Each blade of a five-blade wind turbine has a moulded arm of glass-filled nylon, clamped between an aluminium hub below and a steel plate above. Two M6 screws pass down through the arm into the hub. Nylon creeps under such a load, and the screws would go slack. This part takes their force instead, and also locates the blade on the hub.

The arm is 40 mm high where it is clamped. Its holes are 11.25 mm across at half height and widen to 11.6 at both faces. Under each, the hub has a counterbore 11.3 mm across and 2.5 deep, with the thread in its floor. The plate lies flat on the arm.

A screw clamps with about 7 kN. With a broken cable in a storm, a blade pulls outward with 2.6 kN, shared by its two screws' places. Rain gets in. Blades are changed on site. We need 50,000 a year.

The sleeve must be as long as the arm's height and the counterbore's depth together: 40 + 2.5 = 42.5 mm. Then the screw presses plate, sleeve and hub together, metal on metal, and the nylon is only held.

Drawn 304 tube, 11.11 mm outside, already has the right diameter, so the lathe only faces, chamfers and parts it. Stainless steel suits the rain. The tube slips into the arm's hole, where glue can hold it; a press fit would keep the nylon under constant stretch. The 6.6 mm bore clears the screw by 0.3 mm all round.

Chamfers of 0.4 mm help it into the counterbore, and leave 49 mm² at the end faces: 7 kN / 49 mm² = 143 MPa, below the steel's yield of about 200.

The 2.5 mm that stands out under the arm also holds the blade's pull. Without any friction or help from the plate, 1.3 kN on 2.1 x 11.1 mm is 56 MPa on the counterbore's side.

The model, in build123d:

```python
"""Arm sleeve."""

from build123d import *

ARM_H = 40
SLEEVE_D, SLEEVE_BORE, SLEEVE_EDGE = 11.112, 6.6, 0.4  # 7/16 inch tube that keeps the screws' force off the nylon
SLEEVE_SPIGOT = 2.5
SLEEVE_L = ARM_H + SLEEVE_SPIGOT
ON_FLOOR = (Align.CENTER, Align.CENTER, Align.MIN)

with BuildPart() as sleeve:
    Cylinder(SLEEVE_D / 2, SLEEVE_L, align=ON_FLOOR)
    chamfer(sleeve.edges().filter_by(GeomType.CIRCLE), SLEEVE_EDGE)
    Hole(SLEEVE_BORE / 2)

result = sleeve.part
```
